Two radiators on opposite sides of a satellite's payload shed the heat that pipes bring out through the wall. Origin: on the wall's outer face, on its centreline at the lower edge; x across, y up, z outward.

- Wall: flat over x = ±290 and y = 0 to 750, with M3 threads at x = ±247, y = 90 and 540.
- Heat pipes end in flat saddles, 280 × 25 × 12 mm, upright behind the radiating face: on one side at x = ±65 and ±165, on the other at x = ±115. They leave the wall at y = 625 or y = 40 and need 40 mm of depth to bend.
- Heat: 96 W at 30 °C, to space. On the side with four saddles it arrives at x = 65 and 165, or at x = -65 and -165, never at all four.
- Depth: at most 60 mm.
- Launch: 8 g in any direction.
- Two a year, one design for both sides.

Pipes and saddles need room behind the face, so I bend a hat section from one 3 mm sheet of 5052-H32. Its inner face stands 45 mm off the wall. The room behind it runs the full height, so the pipes can come through the wall near the top or the bottom, which lets one design serve both sides.

The face is 444 mm wide and 640 mm tall, 0.284 m². With silvered PTFE on it, at an emissivity of 0.8, it would shed 0.284 × 0.8 × 478 W/m² = 109 W with all of it at 30 °C; the hat's flanks and flanges add some area.

But the 96 W enters at one half only. Over the 287 mm from the inner pipe to the far edge the sheet cools by some 30 K, so the pipes will probably run a little above 30 °C. That must be tested.

The flanges reach x = ±265, which leaves 18 mm beyond each screw. Sheet and saddles weigh about 4 kg, so at 8 g each of the four M3 screws takes some 80 N.

CAD program (CadQuery, mm):

```python
"""Laser radiator. x and z are the brief's, but y counts from 1160 mm below the wall's lower edge."""

import cadquery as cq

CLEAR = {2.5: 2.9, 3: 3.4, 4: 4.5, 5: 5.5, 6: 6.6, 8: 9, 12: 13.5}  # clearance holes, ISO 273


def both(xs, *ys):
    """Each x to the left and to the right, at each y."""
    return [(side * x, y) for y in ys for x in xs for side in (-1, 1)]


PAYLOAD_Z = 1160
COOLER_SCREWS = both([247], 1250, 1700)
COOLER_OUT = 45


def bends(body, r, *spots):
    """Round the lengthwise edges at each (x, z), on the left and on the right."""
    return (
        body.edges("|Y")
        .filter(lambda e: any(
            abs(abs(e.Center().x) - x) < 0.01 and abs(e.Center().z - z) < 0.01
            for x, z in spots
        ))
        .fillet(r)
    )


t, r = 3, 4  # sheet thickness and inside bend radius
x = COOLER_SCREWS[1][0]
web = x - 28

radiator = (
    cq.Workplane("XZ", origin=(0, 1800, 0))
    .polyline([
        (-x - 18, 0), (-web, 0), (-web, COOLER_OUT),
        (web, COOLER_OUT), (web, 0), (x + 18, 0),
        (x + 18, t), (web + t, t), (web + t, COOLER_OUT + t),
        (-web - t, COOLER_OUT + t), (-web - t, t), (-x - 18, t),
    ])
    .close()
    .extrude(1800 - PAYLOAD_Z)
)
radiator = bends(radiator, r + t, (web, 0), (web + t, COOLER_OUT + t))
radiator = bends(radiator, r, (web + t, t), (web, COOLER_OUT))

screw_holes = cq.Workplane("XY").pushPoints(COOLER_SCREWS).circle(CLEAR[3] / 2).extrude(t)

result = radiator.cut(screw_holes)
```
